- Job: the long side wall of a delivery robot's base. It hides wheels and castors, takes knocks from shoes and beds, and carries distance sensors.
- Datum: floor, centreline, and wheel axle (y = 0; the leading end is +y).
- Outer face at most 215 mm from the centreline. Castors behind it swivel out to 210.5 mm.
- 45-degree corner panels meet it at y = -367, for good, and at +367, where the panel comes off.
- Chassis: two M6 threads at y = ±215, 38 mm up.
- Four sensor pairs, heads 15.7 mm across and 23 apart, 105 mm up, at y = ±106 and ±311.
- A bumper cap with two M3 threads at y = 302 and 318, 55 mm up.
- The cabinet's lower edge is 203 mm up. From y = 190 forward, a laser needs free view from 175 mm up.
- Ramp crests rise 12.7 mm under the middle.
- 200 a year.

Between the swivelling castors at 210.5 mm and the limit of 215 there are only 4.5 mm, so the wall must be thin and still take kicks. Steel sheet of 1.5 mm leaves 3 mm of air; a plastic wall of 3 or 4 mm would leave little.

One bend along the whole length, 147 mm up, stiffens the sheet. Above it the wall leans in by 14 mm over 45 mm of height and ends at 192, which leaves 11 mm to the cabinet. From y = 190 forward the upper edge steps down to 175 for the laser.

The lower edge is 20 mm above the floor along the middle, so a ramp's crest passes with 7 mm to spare. Toward the ends it rises to 30 and 34 mm.

Laser cutting makes the outline, the eight 16 mm sensor holes, and the clearance holes of 6.6 and 3.4 mm in one run. DC01 bends and welds well, and is powder coated after welding.

CAD program (FreeCAD, mm):

```python
"""Skirt door side, at x = -215. In the names, FRONT is the trailing end (-y) and REAR the leading end (+y)."""

import math
import FreeCAD as App
import Part
from FreeCAD import Vector

HALF_W = 215
HALF_L = 395
SKIRT_T, SKIRT_FACET, SKIRT_INSET, SKIRT_FACET_GROWTH = 1.5, 28, 14, 6
SKIRT_LOW_Z, SKIRT_FRONT_Z, SKIRT_REAR_Z, SHOULDER_Z, NECK_Z, SLOT_Z = 20, 30, 34, 147, 192, 175
SLOT_Y = 190
SKIRT_STEP_Y = 262
SONAR_Z, SONAR_D, SONAR_PITCH, SONAR_YS = 105, 16, 23, (-311, -106, 106, 311)
SKIRT_SCREW_Y, SKIRT_SCREW_Z = 215, 38
BUMPER_Z = 50
BUMPER_Y = 328
BUMPER_CAP_L = 36
CAP_SCREW_PITCH = 16
CAP_SCREW_UP = 5
CLEAR = {3: 3.4, 6: 6.6}
NORTH = Vector(0, 1, 0)

BEND_R = SKIRT_T  # inside radius
SEAM = 0.03  # play at the open seams to the corner facets


def pair(half, middle=0):
    return (middle - half, middle + half)


def plate(points, way):
    return Part.Face(Part.makePolygon(points + points[:1])).extrude(way)


def holes(places, d):
    """Holes along x through the upright face, at places (y, z)."""
    return [Part.makeCylinder(d / 2, SKIRT_T + 2, Vector(-HALF_W - 1, y, z), Vector(1, 0, 0)) for y, z in places]


# Directions of the leaning face, and of its seam with the rear corner facet
rise = NECK_Z - SHOULDER_Z
taper = SKIRT_INSET + SKIRT_FACET_GROWTH
up = Vector(SKIRT_INSET, 0, rise)
slant = up.Length
outward = up.cross(NORTH).normalize()
facet_normal = Vector(SKIRT_INSET, -taper, rise).cross(Vector(1, 1, 0))
up.normalize()

bend_angle = math.atan2(SKIRT_INSET, rise)
setback = (BEND_R + SKIRT_T) * math.tan(bend_angle / 2)
corner = HALF_L - SKIRT_FACET
lower_gap = SKIRT_T * math.tan(math.radians(45) / 2) + SEAM
upper_gap = SKIRT_T * math.tan(outward.getAngle(facet_normal) / 2) + SEAM


def leaning(y, s):
    """A point on the outside of the leaning face, s up the slope from the shoulder."""
    return Vector(-HALF_W, y, SHOULDER_Z) + up * s


def seam_y(s):
    """Where the leaning face ends at its corner facets."""
    lean = taper / slant
    return corner - lean * s - upper_gap * math.hypot(1, lean)


# Upright face
end = corner - lower_gap
bend_z = SHOULDER_Z - setback
hem = [(-end, SKIRT_FRONT_Z), (-SKIRT_STEP_Y - 12, SKIRT_FRONT_Z), (-SKIRT_STEP_Y, SKIRT_LOW_Z),
       (SKIRT_STEP_Y, SKIRT_LOW_Z), (SKIRT_STEP_Y + 30, SKIRT_REAR_Z), (end, SKIRT_REAR_Z)]
upright = plate([Vector(-HALF_W, y, z) for y, z in hem + [(end, bend_z), (-end, bend_z)]], Vector(SKIRT_T, 0, 0))

# Leaning face, lower at the rear for the slot
slot_s = slant * (SLOT_Z - SHOULDER_Z) / rise
upper = plate([leaning(-seam_y(setback), setback), leaning(seam_y(setback), setback),
               leaning(seam_y(slot_s), slot_s), leaning(SLOT_Y, slot_s),
               leaning(SLOT_Y - 6, slant), leaning(-seam_y(slant), slant)], outward * -SKIRT_T)

# Bend between them
bend_y = seam_y(setback)
bend_section = Part.Face(Part.makePolygon([
    Vector(-HALF_W, -bend_y, bend_z), Vector(-HALF_W, bend_y, bend_z),
    Vector(-HALF_W + SKIRT_T, bend_y, bend_z), Vector(-HALF_W + SKIRT_T, -bend_y, bend_z),
    Vector(-HALF_W, -bend_y, bend_z)]))
bend = bend_section.revolve(Vector(-HALF_W + SKIRT_T + BEND_R, 0, bend_z), NORTH, math.degrees(bend_angle))

section = upright.multiFuse([bend, upper]).removeSplitter()

sonars = [(y, SONAR_Z) for middle in SONAR_YS for y in pair(SONAR_PITCH / 2, middle)]
skirt_screws = [(y, SKIRT_SCREW_Z) for y in pair(SKIRT_SCREW_Y)]
bumper_cap_screws = [(y, BUMPER_Z + CAP_SCREW_UP) for y in pair(CAP_SCREW_PITCH / 2, BUMPER_Y - BUMPER_CAP_L / 2)]

result = section.cut(holes(sonars, SONAR_D) + holes(skirt_screws, CLEAR[6]) + holes(bumper_cap_screws, CLEAR[3]))
Part.show(result)
```
